- In a servo motor, an M3 tie screw clamps the end parts to the laminated core. This part fills the distance between core and end part, inside a moulded resin casing.
- From the core's end face (datum) to the end part's face: 9.5 mm. This length sets the casing's length.
- The screw runs through its middle.
- On the core it stands on an ear of 2.7 mm radius round a 3.4 mm hole, and is welded there.
- Load: 2 kN of steady compression. The resin must carry none of it.
- It also conducts heat and earths the end part.
- Up to 130 °C, sealed in resin.
- 160,000 a year.

This is a short compression sleeve that must weld well and cost very little. Low-carbon C10C suits both: it is extruded backward and pierced on a header, with hardly any scrap.

The outside is 5.2 mm, which leaves 0.1 mm of the ear all round. The 3.4 mm bore matches the core's hole and clears the M3 screw. Between them lie 12.2 mm² of steel, so 2 kN gives 164 MPa, within what headed C10C bears.

Both ends are ground to 9.5 mm. If one post were short, its screw would load the resin instead, and the end part would sit crooked. The ends stay plain and square, since any chamfer would take bearing area from a wall only 0.9 mm thick.

CAD program (FreeCAD, mm):

```python
"""Core post. Carries a tie screw's force, heat and earth between the core and the flange or the brake housing."""

import FreeCAD as App
import Part
from FreeCAD import Vector

STATOR_AT = 9.5
HOUSING_AT = 81
M3_CLEAR = 3.4
SHEET = 0.5
SHEETS = 105
STACK = SHEET * SHEETS
CORE_POST_D, CORE_POST_L = 5.2, (HOUSING_AT - STATOR_AT - STACK) / 2
outer = CORE_POST_D
bore = M3_CLEAR
length = CORE_POST_L

ring = Part.makeCylinder(outer / 2, length).cut(Part.makeCylinder(bore / 2, length))

result = ring
Part.show(result)
```
